Under the floor plate of a small two-wheeled toy robot we need a piece that catches it when it rears, after 4 degrees, and lets loose objects between its front legs slide under instead of butting. Take as datum the plate's flat underside at the point below the axle, which is 9.5 mm above it: two rivets come down through the plate on the centreline, 18 mm ahead and 18 mm behind, and spread 4.4 mm barbs 2.3 mm below the underside, while the ground lies 23 mm below it at the datum and, as the robot stands nose down, 0.48 mm lower for every 10 mm toward the rear. Nothing may reach more than 70 mm behind the axle, the ground pushes up with at most 1 N and drags sideways with 0.3 N on smooth indoor floors, and 20,000 are needed a year.

The catch point should be far back, since the same angle then leaves more ground clearance. At 56 mm behind the axle the ground lies 25.7 mm down and 4 degrees gives a 4 mm gap, so a round heel of 3 mm radius ends 21.7 mm below the plate.

Only a thin fin needs to go that low. It is 2.4 mm thick at the top, and 9.5 mm deep where it leaves the keel. There, 1 N at 32 mm gives about 1 MPa.

The keel is 12 mm wide and deep, with a 45 degree nose. It is moulded in ABS as a hollow with 1.5 mm walls, open at the top, and its sides draft 0.6 degrees. A bulkhead surrounds each rivet well and carries the seat on which the barbs catch. The rear bulkhead merges with the end wall, so its two corners are cored out with 2 mm holes to avoid a thick lump.

The part in build123d (millimetres):

```python
"""Skid. A hollow keel with its rim on z = 0.

It is drawn upside down: z runs down from the floor plate's underside, and y forward from the point below the axle.
"""

import math
from functools import cache
from build123d import *

PITCH = 6
PLATE = 3
HOLE = 4
RECESS, RECESS_DEPTH = 4.9, 0.7  # the recess is a little small, so that its rim fills
DRAFT = 0.6
SLOPE = math.tan(math.radians(DRAFT))
TYRE_D = 65
AXLE_Y, AXLE_Z = 57, TYRE_D / 2
FLOOR_Z = 23
FLOOR_Y = 57
CONTROLLER_Y = 15
LEG_Z, LEG_HOLES = 20, 6
SKID_W, SKID_H, SKID_SOLE, SKID_WALL, SKID_HOLE_Y, SKID_LAND = 12, 12, 48, 1.5, 18, 1
TAIL_T, TAIL_KNEE, HEEL_Y, HEEL_R, SKID_R = 2.4, 42, 56, 3, 2.5
SKID_INNER_R, SKID_CORE_D, SKID_CORE_DEPTH = SKID_WALL / 2, 2, 8
HEEL_GAP = 4  # the heel meets the floor after 4 degrees of rearing, so the tyres keep the floor at the foot of a ramp
FIT = 0.05
UP = (Align.CENTER, Align.CENTER, Align.MIN)
DOWN = (Align.CENTER, Align.CENTER, Align.MAX)
SIDES = (1, -1)


@cache
def rivet_hole():
    """The room of one rivet hole in a plate that lies from z = 0 to PLATE."""
    with BuildPart() as hole:
        Cylinder(HOLE / 2, PLATE, align=UP)
        with Locations((0, 0, 0), (0, 0, PLATE - RECESS_DEPTH)):
            Cylinder(RECESS / 2, RECESS_DEPTH, align=UP)
    return hole.part


LEG_AHEAD, LEG_BELOW = AXLE_Y - CONTROLLER_Y, AXLE_Z - LEG_Z + (LEG_HOLES - 1) * PITCH / 2
LEAN = math.degrees(math.asin((AXLE_Z - PITCH / 2) / math.hypot(LEG_AHEAD, LEG_BELOW)) - math.atan2(LEG_BELOW, LEG_AHEAD))
HEEL_BELOW = (AXLE_Z - HEEL_GAP - HEEL_R + (FLOOR_Y + HEEL_Y - AXLE_Y) * math.sin(math.radians(LEAN))) / math.cos(math.radians(LEAN))
HEEL_H = HEEL_BELOW - AXLE_Z + FLOOR_Z


def keel(inset=0):
    """The skid's outside, or less its wall the hollow: a ramp in front and a level sole."""
    nose_y, end_y = SKID_SOLE / 2 + SKID_H - SKID_LAND, -SKID_SOLE / 2
    with BuildPart() as part:
        with BuildSketch(Plane.YZ) as side:
            Polygon((nose_y, -SKID_H), (nose_y, SKID_LAND), (SKID_SOLE / 2, SKID_H), (end_y + SKID_H * SLOPE, SKID_H), (end_y, 0), (end_y, -SKID_H), align=None)
            fillet([v for v in side.vertices() if v.Y > SKID_LAND], SKID_R)
            if inset:
                offset(amount=-inset, kind=Kind.INTERSECTION)
        extrude(amount=SKID_W / 2, both=True)
        with BuildSketch(Plane.XZ):
            Trapezoid(SKID_W - 2 * inset, SKID_H + SKID_LAND, 90 - DRAFT, align=(Align.CENTER, Align.MIN))
        extrude(amount=nose_y, both=True, mode=Mode.INTERSECT)
    return part.part


def tail():
    """A fin behind the keel, which drops to a round heel."""
    root_y, sole, deep = SKID_WALL - FIT - SKID_SOLE / 2, SKID_H - SKID_R, HEEL_H + HEEL_R
    with BuildPart() as part:
        with BuildSketch(Plane.YZ):
            Polygon((root_y, 0), (root_y, sole), (-TAIL_KNEE, sole), (HEEL_R * math.sqrt(0.5) - HEEL_Y, HEEL_H + HEEL_R * math.sqrt(0.5)),
                    (-HEEL_Y - HEEL_R, HEEL_H), (-HEEL_Y - HEEL_R - HEEL_H * SLOPE, 0), align=None)
            with Locations((-HEEL_Y, HEEL_H)):
                Circle(HEEL_R)
        extrude(amount=TAIL_T, both=True)
        with BuildSketch(Plane.XZ):
            Trapezoid(TAIL_T, deep + SKID_LAND, 90 - DRAFT, align=(Align.CENTER, Align.MIN))
        extrude(amount=2 * HEEL_Y, both=True, mode=Mode.INTERSECT)
    return part.part


def skid_skin():
    with BuildPart() as skin:
        add([keel(), tail()])
        well = SKID_H - PLATE + RECESS_DEPTH
        with Locations((0, SKID_HOLE_Y, SKID_H), (0, -SKID_HOLE_Y, SKID_H)):
            Cone(RECESS / 2, RECESS / 2 + well * SLOPE, well, align=DOWN, mode=Mode.SUBTRACT)
    return skin.part


with BuildPart() as room:
    add(keel(SKID_WALL))
    with BuildSketch(Plane.YZ):  # a bulkhead round each rivet well; the rear one is one with the end wall
        with Locations((SKID_HOLE_Y, SKID_H), (-SKID_HOLE_Y, SKID_H), (-SKID_SOLE / 2, SKID_H)):
            Trapezoid(RECESS + 2 * SKID_WALL, SKID_H, 90 - DRAFT, rotation=180, align=(Align.CENTER, Align.MIN))
    extrude(amount=SKID_W / 2, both=True, mode=Mode.SUBTRACT)
    fillet([edge for edge in room.edges() if edge.center().Z > FIT], SKID_INNER_R)
with BuildPart() as part:
    add(skid_skin())
    add(room.part, mode=Mode.SUBTRACT)
    with Locations((0, SKID_HOLE_Y), (0, -SKID_HOLE_Y)):
        add(rivet_hole(), mode=Mode.SUBTRACT)
    inset = SKID_WALL + SKID_CORE_D / 2
    with Locations(*[(s * (SKID_W / 2 - inset), inset - SKID_SOLE / 2) for s in SIDES]):  # the two rear corners are cored out
        Cone(SKID_CORE_D / 2, SKID_CORE_D / 2 - SKID_CORE_DEPTH * SLOPE, SKID_CORE_DEPTH, align=UP, mode=Mode.SUBTRACT)

result = part.part
```
